Two small servos in a robot's forearm each drive a toothed belt, and each needs a mount that lets it shift 3 mm along the belt for tensioning and then holds against an 84 N pull. From the motor's axis, with x along the belt, the servo has a 40 mm square flange, a 30 mm spigot 2.5 mm high and holes for M4 on a 46 mm circle at 45°, and it hangs through a window 46 mm wide across the belt. The floor round the window has M4 threads at (±18, ±31) in a bay 81 mm wide, the pulley begins 9.5 mm above that floor, and 600 mounts are needed a year.

The servo hangs behind the plate and the pulley runs in front, so the plate has to be thin but still hold a thread. S235 of 4.76 mm gives the servo's M4 screws more than one diameter of thread and leaves 4.7 mm to the pulley. It is laser cut, tapped and zinc plated.

Four slots at (±18, ±31), 4.5 mm wide with 3 mm of travel along the belt, provide the tensioning. The slots set the servo's place, so its spigot has a loose 30.3 mm hole.

The plate is 54 × 76 mm. Across the belt it bears on 15 mm of floor on each side of the window and clears the bay's walls by 2.5 mm. The same plate serves both servos.

The model, in FreeCAD:

```python
"""Wrist motor plate."""

import math
import FreeCAD as App
import Part
from FreeCAD import Vector

CLEAR = {3: 3.4, 4: 4.5, 5: 5.5, 6: 6.6, 8: 9, 10: 11, 12: 13, 16: 18, 20: 22}


def polar(r, angle):
    return r * math.cos(math.radians(angle)), r * math.sin(math.radians(angle))


def ring(pcd, count, start=0):
    return [polar(pcd / 2, start + 360 * k / count) for k in range(count)]


def corners(a, b, centre=(0, 0)):
    return [(centre[0] + i * a, centre[1] + k * b) for i, k in ((1, 1), (-1, 1), (-1, -1), (1, -1))]


def oblong(u0, u1, v0, v1, t, radius):
    box = Part.makeBox(u1 - u0, v1 - v0, t, Vector(u0, v0, 0))
    upright = [e for e in box.Edges if e.BoundBox.ZLength > t / 2]
    return box.makeFillet(radius, upright)


# each of the forearm's two small servos
SERVO_40_PILOT = 30
SERVO_40_PCD = 46
SERVO_40_SCREW = 4
MOTOR_PLATE_SLOTS = corners(18, 31)


def rounds(d, points, t):
    return [Part.makeCylinder(d / 2, t, Vector(x, y, 0)) for x, y in points]


def slots(d, travel, points, t):
    r, h = d / 2, travel / 2
    wire = Part.Wire([
        Part.LineSegment(Vector(-h, -r, 0), Vector(h, -r, 0)).toShape(),
        Part.Arc(Vector(h, -r, 0), Vector(h + r, 0, 0), Vector(h, r, 0)).toShape(),
        Part.LineSegment(Vector(h, r, 0), Vector(-h, r, 0)).toShape(),
        Part.Arc(Vector(-h, r, 0), Vector(-h - r, 0, 0), Vector(-h, -r, 0)).toShape(),
    ])
    slot = Part.Face(wire).extrude(Vector(0, 0, t))
    return [slot.translated(Vector(x, y, 0)) for x, y in points]


MOTOR_PLATE_T = 4.76

plate = oblong(-27, 27, -38, 38, MOTOR_PLATE_T, 4)
openings = rounds(SERVO_40_PILOT + 0.3, [(0, 0)], MOTOR_PLATE_T) + slots(CLEAR[4], 3, MOTOR_PLATE_SLOTS, MOTOR_PLATE_T)
servo_screws = rounds(SERVO_40_SCREW, ring(SERVO_40_PCD, 4, 45), MOTOR_PLATE_T)

result = plate.cut(openings + servo_screws)
Part.show(result)
```
